A steriliser's lid is pressed down by a screw in the middle of a beam. One end of the beam turns on a pivot; the other swings in level and hooks under this post, 390 mm away. The post stands on a steel lug, whose upper seat is the datum. The lug has a 20.5 mm hole, is 18 mm thick there, and has flat seats of 38 mm on both sides. The beam's end is 36 mm thick, with an open notch 25 mm wide. Clamped, its top is at 113.5 mm; loose, it sags about 1.5 mm. The post takes half the closing force: 9.5 kN at work and 25.5 kN in the pressure test, without yielding. From 1 to 9 mm a silicone seal with a 34.8 mm hole must fit round it. The beam's cover passes over it at 133.5 mm. Condensate and ethanol wet it. 600 a year.

The beam pulls this post upward, so it is a bolt with a head above and a shoulder below. Thread, shoulder, neck and head are turned on one axis from 42CrMo4 and chromed against damp.

An M20 × 1.5 stud passes the lug and takes a nut. Tightened with 150 N m, the nut clamps with about 150 / (0.2 × 0.020) = 37 500 N, more than the test load, so a straight pull does not lift the shoulder. The thread then bears 37 500 / 272 = 138 MPa. A 10 mm cross hole at 45 mm takes a bar that holds the post meanwhile.

The body is 36 mm in diameter, which fits the lug's 38 mm seat and squeezes the seal by 0.6 mm all round. Above it a 24 mm neck enters the beam's notch. The neck is 40 mm long for a 36 mm beam, so the sagging end still swings in freely. The 40 mm head overlaps the notch on both sides and ends at 125.5 mm, below the cover.

The part in FreeCAD (millimetres):

```python
"""Catch post."""

import FreeCAD as App
import Part
from FreeCAD import Vector

DECK_Z = 775
DECK_T = 1.5
LUG_T = 20
SPOT_H = 1
DECK_AIR = 5
LUG_Z = DECK_Z - DECK_T - DECK_AIR - LUG_T
POST_R = 18
POST_Z = LUG_Z + LUG_T - SPOT_H
BEAM_Z = 845
BEAM_END = 881
NOTCH_R = 12.5
SAG_ROOM = 4
STOP_D = 10
X = Vector(1, 0, 0)
Z = Vector(0, 0, 1)


def turned(profile):
    """An outline of (radius, z), revolved."""
    points = [Vector(r, 0, z) for r, z in profile]
    face = Part.Face(Part.makePolygon(points + points[:1]))
    return face.revolve(Vector(0, 0, 0), Z, 360)


STUB = [(0, -42), (9, -42), (10, -41), (10, 0), (POST_R - 0.5, 0), (POST_R, 0.5)]  # M20 x 1.5
TOMMY_Z = 45
HEAD_Z = BEAM_END - POST_Z
CATCH_POST = STUB + [
    (POST_R, BEAM_Z - POST_Z - SAG_ROOM),
    (NOTCH_R - 0.5, BEAM_Z - POST_Z - SAG_ROOM),
    (NOTCH_R - 0.5, HEAD_Z),
    (20, HEAD_Z),
    (20, HEAD_Z + 10),
    (18, HEAD_Z + 12),
    (0, HEAD_Z + 12),
]

post = turned(CATCH_POST)
tommy_hole = Part.makeCylinder(STOP_D / 2, 2 * POST_R + 4, Vector(-POST_R - 2, 0, TOMMY_Z), X)
post = post.cut(tommy_hole)  # a bar holds it while its nut is tightened

result = post
Part.show(result)
```
